- Carries the lid of a vacuum chamber on a post, and holds it open at 110°.
- Datum: pivot axis with the lid shut; x toward the lid, z up, mm.
- Post: tongue 8 thick and 20 wide, from z -16, where shoulders begin, to z 10. A 0.7 spring washer lies on each side of it.
- The 4 mm pivot pin turns with the arm and can rise 1.6 or sink 0.8 in the post.
- Stop pin, 4 across and 20 long, fixed in the tongue at (5.5, -10.8).
- Lid: top face at z 6, rim from x 41, M4 threads at x 50 and 61.
- A rubber gasket under the lid, top at z -2, begins at x 40.5 and may stand off centre.
- Worst load: 100 N on the open lid, 209 from the pivot, against the stop.
- 200 a year, indoors.

The stop sits only 12 mm from the pivot, so the push becomes 100 × 209/12 = 1,740 N there. It bends the tail: two cheeks, 5.3 mm wide and 3.5 mm thick, loaded 4.5 mm from their root. That is 7.8 N m on 21.6 mm³, or about 360 MPa. Grade 304 would yield; 17-4PH bar, bought aged, stands about 720.

The arm is milled from bar 20 mm wide. A 9.4 mm fork takes the tongue and both washers. The tail ends 14 mm behind the pivot and so clears the post's shoulders. The heel below it is cut back to 7.5 mm, to pass the stop pin even with the pivot sunk.

Toward the lid the arm steps up to a pad 6 mm thick with two M4 clearance holes. From x 32 its underside is relieved to z -1, over a gasket that has shifted.

The model, in OpenSCAD:

```openscad
// Hinge arm.

$fn = 96;

HEIGHT = 170;
FOOT_H = 12;
TOP_Z = FOOT_H + HEIGHT;
CHAMBER_AT = [37, -59];
BASE_T = 10;
LID_T = 8;
CHAMBER_H = 120;
BASE_Z = TOP_Z + BASE_T;
LID_Z = BASE_Z + CHAMBER_H;
LID_TOP = LID_Z + LID_T;
GASKET_D = 169;
POST_AT = [-88, CHAMBER_AT[1]];
TONGUE_T = 8;
PIVOT_Z = 314;
PIVOT_D = 4;

// the heel under the tail passes the stop pin, also with the pivot at the foot of its slot
ARM_W = 20;
ARM_T = 8;
TAIL_L = 14;
TAIL_STEP = 7.5;
TAIL_T = 3.5;

// from the pivot
FORK_REACH = 18;
PAD_T = 6;
PAD_FROM = 30;
PAD_TO = 68;
ARM_SCREWS = [50, 61];

// clears the gasket of a glass that stands off centre
ARM_RELIEF_FROM = 32;
ARM_RELIEF_Z = LID_Z + 1 - PIVOT_Z;

FORK_GAP = 0.7;
FORK_W = TONGUE_T + 2 * FORK_GAP;
FORK_R = 3.5;
PAD_Z = LID_TOP - PIVOT_Z;
ARM_RIM = CHAMBER_AT[0] - POST_AT[0] - GASKET_D / 2 - 1;
CLEAR_M4 = 4.5;

half = ARM_T / 2;
eps = 0.01;

module bore(d, z0, z1) {
    translate([0, 0, z0 - eps])
        cylinder(d = d, h = z1 - z0 + 2 * eps);
}

module rounded_rectangle(l, w, r) {
    offset(r = r)
        square([l - 2 * r, w - 2 * r], center = true);
}

module side_profile() {
    difference() {
        polygon([
            [-TAIL_L, half],
            [-TAIL_L, half - TAIL_T],
            [-TAIL_STEP, half - TAIL_T],
            [-TAIL_STEP, -half],
            [ARM_RELIEF_FROM, -half],
            [ARM_RELIEF_FROM, ARM_RELIEF_Z],
            [ARM_RIM, ARM_RELIEF_Z],
            // pad on the lid
            [ARM_RIM, PAD_Z],
            [PAD_TO, PAD_Z],
            [PAD_TO, PAD_Z + PAD_T],
            [PAD_FROM, PAD_Z + PAD_T],
            [PAD_FROM, half]
        ]);
        circle(d = PIVOT_D);
    }
}

module arm() {
    difference() {
        rotate([90, 0, 0])
            linear_extrude(height = ARM_W, center = true)
                side_profile();

        // fork
        linear_extrude(height = ARM_T + 2 * eps, center = true)
            rounded_rectangle(2 * FORK_REACH, FORK_W, FORK_R);

        for (x = ARM_SCREWS)
            translate([x, 0, 0])
                bore(CLEAR_M4, PAD_Z, PAD_Z + PAD_T);
    }
}

arm();
```
